Needed: the bladed half of a suction fan's impeller, which must hold 2,800 Pa at 3 l/s and 23,600 rpm, and survive 25,000.

Heights run toward the motor from the inner face of a flat shroud, which will close the blades. The shroud has a 22.6 mm eye and can take the blades' edges 0.5 mm deep. Air enters through a 19 mm inlet in that eye.

The motor's shaft comes from above. It is 4 mm thick down to a shoulder at 3.8 mm height, then M3 down to -2.7 mm. An M3 nut, 5.5 mm across flats, goes on from the eye's side. Seen from the motor, the fan turns clockwise.

The chamber is 67.8 mm across. Its ceiling is at 10.3 mm, but fixed vanes hang down to 8.1 mm between radii of 21 and 31 mm, and the heads of the motor's two screws to 8.2 mm between radii of 7 and 12 mm. The air is damp. 100,000 a year.

At 62 mm across and 23,600 rpm the tips run at 77 m/s, so ρu² is 7,100 Pa and the duty asks 0.4 of it. Nine backward-curved blades can give that, and 2.9 mm stays free round the rim.

The blades are 6 mm high between the plates, and sweep through 62 degrees from 13 to 29.5 mm radius. They are 1.2 mm thick at the edge and a little more at the back plate, for draft, and reach 0.5 mm into the shroud. The back plate is 1.3 mm thick and passes the fixed vanes with 0.8 mm to spare and the screw heads with 0.9 mm.

The hub's bore is 3.97 mm, a press fit on 5 mm of shaft, under a lead-in of 0.5 mm. Below the shaft's shoulder, 3 mm of hub is clamped by the nut, which the air's drag tightens.

Glass-filled nylon is stiff and strong enough for this speed. It is injection moulded and gated on the hub, so that it fills evenly and runs true.

The model, in CadQuery:

```python
"""Impeller."""

import math
import cadquery as cq

FAN_Z = 49
FAN_SHAFT = 4
FAN_SHOULDER = 8.5
FAN_THREAD = 3
FAN_NUT_AT = 11.5
IMPELLER_D = 62
IMPELLER_Z = 36.7
IMPELLER_HUB = 7.6
IMPELLER_HUB_H = 9.3
BACK_T = 1.3
BLADES, BLADE_H, BLADE_T, BLADE_SEAT, BLADE_WAY = 9, 6, 1.2, 0.5, [(13, 0), (22, 36), (29.5, 62)]  # the way: radius, angle


def turned(points):
    """A half section revolved about an upright axis."""
    return cq.Workplane("XZ").polyline(points).close().revolve(360, (0, 0), (0, 1))


def seat(d, mouth, floor, lead_in=0.5):
    """A blind hole with a lead-in, d across at its floor."""
    r, way = d / 2, math.copysign(lead_in, floor - mouth)
    return turned([(0, mouth), (r + 0.5, mouth), (r, mouth + way), (r, floor), (0, floor)])


def blade(way, t, z):
    """The section of a blade or vane that curves through places (radius, angle)."""
    places = [cq.Vector(r * math.cos(math.radians(angle)), r * math.sin(math.radians(angle)), 0) for r, angle in way]
    centre = cq.Edge.makeThreePointArc(*places).arcCenter()
    outer, inner = ([p + (p - centre).normalized() * side for p in places] for side in (t / 2, -t / 2))
    return (
        cq.Workplane("XY", origin=(0, 0, z))
        .moveTo(outer[0].x, outer[0].y)
        .threePointArc(outer[1], outer[2])
        .tangentArcPoint(inner[2], relative=False)
        .threePointArc(inner[1], inner[0])
        .tangentArcPoint(outer[0], relative=False)
        .close()
        .val()
    )


# Back plate, hub and blades, over the shroud's inner face; a nut, which the drag tightens, draws it against the shaft's shoulder
nut_z, shoulder_z = (FAN_Z - length - IMPELLER_Z for length in (FAN_NUT_AT, FAN_SHOULDER))
hub, rim, back = IMPELLER_HUB / 2, IMPELLER_D / 2, BLADE_H + BACK_T
impeller = turned([(0, nut_z), (hub - 0.4, nut_z), (hub, BLADE_H - 1), (hub + 1, BLADE_H), (rim, BLADE_H), (rim, back), (hub, back), (hub - 0.1, IMPELLER_HUB_H), (0, IMPELLER_HUB_H)])

one_blade = cq.Workplane(
    obj=cq.Solid.makeLoft([blade(BLADE_WAY, BLADE_T, -BLADE_SEAT), blade(BLADE_WAY, BLADE_T + 0.16, BLADE_H)], True)
)
for i in range(BLADES):
    impeller = impeller.union(one_blade.rotate((0, 0, 0), (0, 0, 1), i * 360 / BLADES))

impeller = impeller.cut(seat(FAN_SHAFT - 0.03, IMPELLER_HUB_H, shoulder_z))
impeller = impeller.cut(cq.Workplane("XY").circle(FAN_THREAD / 2 + 0.1).extrude(IMPELLER_HUB_H))

result = impeller
```
